This shaft crosses a feed mixer's hopper and drives its two conveyor chains.

Datum: the hopper's middle; places along the shaft in mm, positive towards the drive.

- Flange bearings, bore 45, with inner rings from 491 to 541 on both sides.
- Two sprocket hubs, bore 45 H7, with keys 14 × 9 × 70 centred at ±421. The two chains carry common crossbars, so the hubs' keyways must be in line.
- A chain wheel at 565, held by a cone clamping bush of bore 45 that grips from 542 to 578.
- A 4 mm star disc on the other end, its inner face at −545, with two M6 screws 24 apart.
- Side covers at ±590.
- 17 rpm, 750 Nm, 1,350 Nm at peak; the drive chain then pulls 13.8 kN, and a jammed conveyor chain 12.9 kN.
- Wet, acid feed around it. 60 a year.

Every seat on this shaft has the same 45 mm bore, so it can stay one plain cylinder. I take ground bar of 304 to h6, saw it to 1,130 mm and mill only the key seats. Nothing is turned, and the bearings slide on from either end.

At peak, 1,350 Nm gives 75 MPa in torsion. The drive chain pulls about 49 mm outside the bearing's middle and adds 76 MPa in bending. Together that is about 150 MPa, against roughly 200 MPa at yield: enough, but not generous. So the driven end has no key seat; the clamping bush grips the full section. A jam on the far chain alone brings its key seat to about 170 MPa.

The two key seats are 5.5 mm deep and lie on one line, which keeps the chains in step. They are cut 84 mm long, so that square-ended keys of 70 mm lie between the cutter's round ends.

Two M6 threads, 18 mm deep, take the star disc.

CAD program (CadQuery, mm):

```python
"""Mixer shaft. Ground bar, h6, which needs no turning."""

import cadquery as cq

CHAIN_X = 452
SHAFT_D = 45
SHAFT_ENDS = (-545, 585)
HUB_KEY = -31
STAR_SCREW = 12
KEYS = {45: (14, 9, 70, 5.5), 35: (10, 8, 50, 5), 25: (8, 7, 50, 4)}  # DIN 6885 B by shaft: width, height, length, depth
SHAFT_KEYS = (-CHAIN_X - HUB_KEY, CHAIN_X + HUB_KEY)
PITCH = {3: 0.5, 4: 0.7, 5: 0.8, 6: 1, 8: 1.25, 10: 1.5, 12: 1.75, 16: 2, 20: 2.5}
TAP_DRILL = {4: 3.3, 5: 4.2, 6: 5, 8: 6.8, 10: 8.5, 12: 10.2, 16: 14}


def pair(x, y=0):
    return [(-x, y), (x, y)]


def blind_threads(size, at, face, depth):
    """Tapped holes from a face, drilled three pitches deeper; a negative depth runs against the plane's normal."""
    run_out = 3 * PITCH[size] * (1 if depth > 0 else -1)
    start = cq.Workplane("XY").workplane(offset=face).pushPoints(at)
    threads = start.circle(size / 2).extrude(depth)
    drilled = start.circle(TAP_DRILL[size] / 2).extrude(depth + run_out)
    return threads.union(drilled)


def key_seats(shaft, *places):
    """DIN 6885 pockets on the +x side of a shaft along z."""
    width, _, length, depth = KEYS[shaft]
    return (
        cq.Workplane("YZ")
        .workplane(offset=shaft / 2 - depth)
        .pushPoints([(0, z) for z in places])
        .slot2D(length + width, width, 90)
        .extrude(shaft / 2 + depth)
    )


result = (
    cq.Workplane("XY")
    .workplane(offset=SHAFT_ENDS[0])
    .circle(SHAFT_D / 2)
    .extrude(SHAFT_ENDS[1] - SHAFT_ENDS[0])
    .cut(key_seats(SHAFT_D, *SHAFT_KEYS))
    .cut(blind_threads(6, pair(STAR_SCREW), SHAFT_ENDS[0], 18))
)
```
